- Softens the end of travel of a robot's waist joint before a metal stop takes over.
- A steel pin, Ø10, moves on a radius of 57 mm round the waist axis, in a curved groove 10.5 mm wide.
- The pin must touch the pad 1° past its working range and metal at 2.5°. The metal end takes the drive's full 43 N m, so the pad need not.
- The pad lies in the top 3 mm of the groove, on a ledge above the metal end. This bed can run up to 20 mm beyond the pin's face.
- It must survive repeated contact and stay in place.
- Near greased gearing, 5 to 40 °C.
- One at each end of travel: 2,000 a year.

Between pad and metal the pin moves 1.5° × 57 mm, or 1.5 mm. Rubber lasts if it is squeezed only a little, so the pad is made long: about 18 mm from the pin's face to the far end, which keeps the squeeze near 8%.

Hard NBR, 90 Shore A, tolerates grease. The pad is flat and 3 mm thick, so a steel-rule die cuts it from sheet.

The outline follows the groove's curve at 10.4 mm wide, 0.1 mm under the groove. The far end is round and fills the bed's end. The near face is hollowed to the pin's radius, so contact is spread and not a line. The thin horns of that hollow are cut off square, as they would fold or tear.

It is glued by its round end only, which leaves the whole length free to give.

The model, in build123d:

```python
"""Waist stop pad."""

import math
from collections import namedtuple
from build123d import *

def cos(degrees):
    return math.cos(math.radians(degrees))


def tan(degrees):
    return math.tan(math.radians(degrees))


def polar(radius, degrees, about=(0, 0)):
    return about[0] + radius * cos(degrees), about[1] + radius * cos(degrees - 90)


RANGE = {"waist": (-150, 150), "shoulder": (-60, 120), "elbow": (-110, 120), "pitch": (-90, 90), "roll": (-200, 200)}
LEAD_IN = 0.5
PITCH = {3: 0.5, 4: 0.7, 5: 0.8, 6: 1, 8: 1.25, 9: 0.75, 10: 1.5}
EDGE_BREAK, SLOT_FLARE = 0.3, 30  # on cut edges that a hand meets, and at this angle round the mouth of a pin's slot
CENTRE = [(0, 0)]
Stop = namedtuple("Stop", "d length radius place zero sense depth pad_l pad_t soft hard")
STOPS = {
    "waist": Stop(10, 28, 57, 180, 0, 1, 7, 18, 3, 1, 2.5),
    "shoulder": Stop(12, 22, 46, 0, 90, -1, 7, 16, 3, 1, 2.5),
    "elbow": Stop(8, 16, 33.5, 180, 0, 1, 7, 8, 3, 0.3, 0.8),
    "pitch": Stop(6, 20, 26.5, 0, -90, -1, 4, 7, 2, 0.5, 1.5),
}
TRACK_PLAY = 0.5
PAD_PLAY = 0.1
BASE_H = 162.5
LINK_HALF, JOINT_GAP = 39.5, 1.5
WRIST_HALF = 23
WORLD, FLIP = Location(), Rot(180, 0, 0)
SIDE = Plane.XZ  # seen from -Y: its heights count toward -Y


def circles(d, at=CENTRE):
    with BuildSketch() as outline:
        with Locations(*at):
            Circle(d / 2)
    return outline.sketch


def prism(outline, z0, z1, draft=0, plane=Plane.XY):
    """The outline drawn from z0 to z1, narrowing by the draft as it goes."""
    solids = []
    for face in outline.faces():
        solid = Solid.extrude(plane.offset(z0) * face, plane.z_dir * (z1 - z0))
        walls = [f for f in solid.faces() if abs(f.normal_at().dot(plane.z_dir)) < 0.5]
        solids.append(solid.draft(walls, plane.offset(z0), draft if z1 > z0 else -draft) if draft else solid)
    return Part(solids)


Cut = namedtuple("Cut", "name kind d at z0 z1 plane", defaults=[Plane.XY])


def hole_profile(cut):
    """Radius and depth along a round feature, from its mouth."""
    r, depth = cut.d / 2, abs(cut.z1 - cut.z0)
    if cut.kind == "tap":
        core = r - PITCH[cut.d] / 2
        return [(r, 0), (r, depth), (core, depth), (core, depth + 2 * PITCH[cut.d])]
    if cut.kind == "seat":
        return [(r + LEAD_IN, 0), (r, LEAD_IN), (r, depth)]
    if cut.kind == "ream":
        return [(r + 0.3, 0), (r, 0.3), (r, depth), (r - 0.1, depth), (r - 0.1, depth + 0.6)]
    return [(r, 0), (r, depth)]


def turned(profile):
    """A body of revolution about Z from its corners (radius, z)."""
    with BuildPart() as body:
        with BuildSketch(Plane.XZ):
            Polygon(*profile, align=None)
        revolve(axis=Axis.Z)
    return body.part


def on(frame, points, z=0, flip=False, turn=0):
    """Places at points of a frame, at height z, turned about and, if flipped, facing down its Z."""
    frame = frame.location if isinstance(frame, Plane) else frame
    return [frame * Pos(x, y, z) * Rot(0, 0, turn) * (FLIP if flip else WORLD) for x, y in points]


def track_outline(cut):
    centre, radius, first, last = cut.at
    with BuildSketch() as track:
        if last - first == 360:
            with Locations(centre):
                Circle(radius + cut.d / 2)
                Circle(radius - cut.d / 2, mode=Mode.SUBTRACT)
        else:
            SlotArc(Edge.make_three_point_arc(*(polar(radius, a, centre) for a in (first, (first + last) / 2, last))), cut.d)
    return track.sketch


def slot_mouth(cut):
    with BuildSketch() as mouth:
        add(cut.at)
        offset(amount=EDGE_BREAK)
    return mouth.sketch


def machine(cuts):
    """Cuts the features from the part that is being built."""
    for cut in cuts:
        if cut.kind == "slot":
            add(prism(slot_mouth(cut), cut.z0, cut.z0 + math.copysign(EDGE_BREAK / tan(SLOT_FLARE), cut.z1 - cut.z0), SLOT_FLARE, cut.plane), mode=Mode.SUBTRACT)
        if cut.kind in ("pocket", "slot", "track"):
            add(prism(track_outline(cut) if cut.kind == "track" else cut.at, cut.z0, cut.z1, plane=cut.plane), mode=Mode.SUBTRACT)
        else:
            profile = hole_profile(cut)
            tool = turned([(0, 0), *profile, (0, profile[-1][1])])
            with Locations(*on(cut.plane, cut.at, cut.z0, cut.z1 < cut.z0)):
                add(tool, mode=Mode.SUBTRACT)


def stop_angles(joint, beyond):
    """The angles round a track at which its pin stands so far beyond the two ends of the range."""
    stop = STOPS[joint]
    first, last = sorted(stop.zero + stop.place + stop.sense * limit for limit in RANGE[joint])
    return first - beyond, last + beyond


def pad_sweep(stop):
    """The angle from the centre of a pad's hollow face to that of its round end."""
    return math.degrees(stop.pad_l / stop.radius)


def stop_track(joint, face, inward, plane=Plane.XY):
    """A shallow track whose ends hold the pads, and a shorter one in its floor whose ends stop the pin."""
    stop = STOPS[joint]
    play = math.degrees(TRACK_PLAY / 2 / stop.radius)
    beds, ends = (((0, 0), stop.radius, *stop_angles(joint, beyond)) for beyond in (stop.soft + pad_sweep(stop), stop.hard - play))
    return [
        Cut("stop track and pad beds", "track", stop.d + TRACK_PLAY, beds, face, face + inward * stop.pad_t, plane),
        Cut("stop track to its metal ends", "track", stop.d + TRACK_PLAY, ends, face + inward * stop.pad_t, face + inward * stop.depth, plane),
    ]


TRACKS = {
    "waist": stop_track("waist", BASE_H - JOINT_GAP, -1),
    "shoulder": stop_track("shoulder", -LINK_HALF, 1),
    "elbow": stop_track("elbow", -LINK_HALF, 1),
    "pitch": stop_track("pitch", WRIST_HALF, -1, SIDE),
}


def plate(blank, thickness, cuts=(), edge=0):
    with BuildPart() as part:
        extrude(blank, thickness, dir=(0, 0, 1))
        if edge:
            chamfer([e for face in part.faces().filter_by(Plane.XY) for e in face.outer_wire().edges()], edge)
        machine(cuts)
    return part.part


def stop_pad_outline(joint):
    """Fills the end of its track. Its hollow face fits the pin, which stands on the X axis."""
    stop, track = STOPS[joint], TRACKS[joint][0]
    with BuildSketch() as outline:
        add(track_outline(track._replace(d=track.d - PAD_PLAY, at=((0, 0), stop.radius, 0, pad_sweep(stop)))))
        add(circles(stop.d, [(stop.radius, 0)]), mode=Mode.SUBTRACT)
        split(bisect_by=Plane.XZ.offset(-stop.d / 3), keep=Keep.BOTTOM)
    return outline.sketch


joint = "waist"

result = plate(stop_pad_outline(joint), STOPS[joint].pad_t)
```
